A roller chain inside a floor vehicle is oiled and opened from below, through a 92 x 130 mm window in the 4 mm steel floor plate; we need the piece that closes this window, 200 a year. Measured from the window's centre, the plate has M4 threads at 40 mm along the short side and 71 mm along the long side, in all four quarters, and another opening that must stay free begins 59 mm away along the short side. The plate's underside runs 25 mm above a hall floor with dropped screws and swarf, of which the closure and its fixings may use 5 mm, and it carries no load but knocks and dripping oil.

With only knocks to bear and 5 mm of height to use, a flat sheet is enough. It is laser-cut from 2 mm DC01, tumbled and zinc-plated against rust. A pressed rim would stiffen it, but would need a tool and take up ground clearance.

At 116 x 154 mm it laps the window by 12 mm all round. That covers the threads and stops 1 mm short of the neighbouring opening. The corners are rounded to 6 mm.

Four 4.5 mm holes take M4 button-head screws, 6 mm in from the long ends. Sheet and heads together stand 2 + 2.2 = 4.2 mm below the plate, which leaves 20.8 mm above the floor. Four screws out, and the chain is open to the oil can.

The model, in build123d:

```python
"""Chain cover. Comes off from below, to oil the chain or to open its connecting link."""

from build123d import *

CHAIN_COVER = (116, 154, 2)
COVER_SCREWS = (40, 71)
CLEAR = {3: 3.4, 4: 4.5, 5: 5.5, 6: 6.6, 8: 9, 10: 11}  # ISO 273 medium


def corners(x, y, at=(0, 0)):
    return [(at[0] + i * x, at[1] + j * y) for i in (-1, 1) for j in (-1, 1)]


def holes(points, d, depth=None):
    with Locations(*points):
        Hole(d / 2, depth)


def block(size, at=(0, 0, 0), r=0, mode=Mode.ADD):
    """A box that stands on a point, with its upright edges rounded."""
    with BuildSketch(Plane.XY.offset(at[2])) as sketch:
        with Locations(at[:2]):
            RectangleRounded(size[0], size[1], r) if r else Rectangle(size[0], size[1])
    extrude(sketch.sketch, size[2], mode=mode)


with BuildPart() as part:
    block(CHAIN_COVER, r=6)
    holes(corners(*COVER_SCREWS), CLEAR[4])

result = part.part
```
